- Two of these face each other between steel plates 14 mm apart. Together they let a lamp's head tip and roll, with friction in both.
- Datum: the M5 tipping bolt, midway between the plates. It squeezes the pair with 650 N.
- The head's spindle crosses 6.5 mm above the bolt. Its journal is 10.96 mm thick and 16.8 mm long, centred over the bolt; beyond that it is 9 mm thick. A groove round the journal, 5.1 mm wide, leaves it 7.5 mm thick where the bolt passes.
- The roll must hold 0.3 Nm, yet stay easy by hand.
- A lug on the spindle, 3.2 mm wide, stands 6.5 mm out from its axis, between 9.5 and 14.5 mm from the middle. It must be stopped 135 degrees either way from upright, against 3 Nm.
- A 4 mm pin crosses the plates 18.2 mm from the bolt; the halves turn past it, until the spindle stops on it.
- 40,000 a year.

One nut has to set two frictions, so the halves may not simply close on each other. They meet only at small heels 10.9 mm below the bolt and are 0.8 mm apart elsewhere. The journal then takes 10.9 / 17.4 of the force, 407 N. At a friction of 0.2 the roll holds 0.2 x 407 x 2 x 5.5 = 0.9 Nm.

Glass-filled PA6 is stiff enough for the seat, which bears about 3 MPa. One mould makes both halves, because each has a dowel on one side and a hole for the other's dowel.

Wings reach 14 mm from the middle and carry the ledges for the lug. After friction, 3 Nm presses on them with about 40 MPa. The spindle stops on the pin with its underside, so only the lower part of the half passes the pin. That part sweeps 14.2 mm, and the pin's near side is 16.2 mm from the bolt. The rounded upper corners, at 15.9 mm, would clear it too. The outer face is cored out between a rim and the bolt's boss, to avoid a thick lump.

The model, in FreeCAD:

```python
"""Bearing half. The halves meet only at their heels, so the journal takes 0.63 of the bolt's force. The wings stop the spindle's lug."""

import math
import FreeCAD as App
import Part
from FreeCAD import Vector

BAR = 12
WASHER = 1
INSIDE = BAR / 2 + WASHER
TILT_HOLE = 5.3
SPINDLE_D = 9
SPINDLE_UP = 6.5
HALF_R, HALF_L, HALF_H, HALF_GAP, HEEL = 12.5, 18, 14, 0.4, (7, 3)
SEAT_D = 11
DOWEL_D, DOWEL_AT = 2.5, (4.5, -7.5)  # each half is dowelled into the other
LUG_L = 5
LUG_W = 3.2
ROLL_STOP = 135


def rounded(corners, z, inset=0):
    """A wire at z from counterclockwise corners (x, y, radius), moved inward by inset."""
    points = [Vector(x, y, z) for x, y, r in corners]
    normals = []
    for a, b in zip(points, points[1:] + points[:1]):
        side = (b - a).normalize()
        normals.append(Vector(side.y, -side.x, 0))

    bends = []
    for i, point in enumerate(points):
        r = corners[i][2]
        n1, n2 = normals[i - 1], normals[i]
        miter = (n1 + n2) * (1 / (1 + n1.dot(n2)))
        if r:
            center = point - miter * r
            middle = (n1 + n2).normalize()
            bends.append([center + n * (r - inset) for n in (n1, middle, n2)])
        else:
            bends.append([point - miter * inset])

    edges = []
    for bend, following in zip(bends, bends[1:] + bends[:1]):
        if len(bend) == 3:
            edges.append(Part.Arc(*bend).toShape())
        edges.append(Part.LineSegment(bend[-1], following[0]).toShape())
    return Part.Wire(edges)


def peg(d, z0, z1, draft=0.5):
    """A boss or core pin that is d across at z0 and widens toward z1."""
    height = abs(z1 - z0)
    return Part.makeCone(
        d / 2,
        d / 2 + height * math.tan(math.radians(draft)),
        height,
        Vector(0, 0, z0),
        Vector(0, 0, z1 - z0),
    )


def drafted(corners, z0, z1, angle):
    """The outline at z0, narrowing toward z1."""
    inset = abs(z1 - z0) * math.tan(math.radians(angle))
    return Part.makeLoft([rounded(corners, z0), rounded(corners, z1, inset)], True, True)


def rib(length, width, z0, z1, angle=0.6):
    a, b = length / 2, width / 2
    return drafted([(-a, -b, 0), (a, -b, 0), (a, b, 0), (-a, b, 0)], z0, z1, angle)


def spindle_cylinder(d, length):
    """A cylinder on the spindle's axis, centred on the part."""
    return Part.makeCylinder(d / 2, length, Vector(-length / 2, SPINDLE_UP, 0), Vector(1, 0, 0))


x, reach, rim = HALF_L / 2, HALF_L / 2 + LUG_L, 2
outline = [(-7, -HALF_R, 4), (7, -HALF_R, 4), (reach, -3, 2), (reach, SPINDLE_UP, 0), (-reach, SPINDLE_UP, 0), (-reach, -3, 2)]
recess = drafted(
    [(-6, rim - HALF_R, 2), (6, rim - HALF_R, 2), (11, -4, 0.8), (-11, -4, 0.8)], INSIDE, 3, 2
).cut(peg(TILT_HOLE + 2 * rim, INSIDE, 3, 2))

spindle = spindle_cylinder(SPINDLE_D + 0.4, 2 * reach)
lug = Part.makeBox(
    2 * reach, HALF_H, HALF_H, Vector(-reach, SPINDLE_UP, LUG_W / 2 - HALF_H)
).rotated(Vector(0, SPINDLE_UP, 0), Vector(1, 0, 0), ROLL_STOP)
seat = spindle_cylinder(SEAT_D, HALF_L)

half = drafted(outline, HALF_GAP, INSIDE, 0.7)
half = half.cut(spindle.fuse(lug))
half = half.fuse(drafted([(-x, -4, 0), (x, -4, 0), (x, HALF_H, 2), (-x, HALF_H, 2)], HALF_GAP, INSIDE, 0.7))
half = half.cut(recess)
half = half.cut(seat)
half = half.fuse(rib(*HEEL, HALF_GAP, 0, 5).translated(Vector(0, HEEL[1] / 2 + 0.1 - HALF_R, 0)))
half = half.cut(peg(TILT_HOLE - 0.1, INSIDE, 0, 0.6))
# takes off the feather edge between hole and seat
half = half.cut(rib(TILT_HOLE - 1, SPINDLE_UP, 0, SEAT_D / 2 - 0.1).translated(Vector(0, SPINDLE_UP / 2, 0)))
half = half.fuse(peg(DOWEL_D, -2, HALF_GAP).translated(Vector(DOWEL_AT[0], DOWEL_AT[1], 0)))
half = half.cut(peg(DOWEL_D + 0.2, HALF_GAP, INSIDE).translated(Vector(-DOWEL_AT[0], DOWEL_AT[1], 0)))

result = half.removeSplitter()
Part.show(result)
```
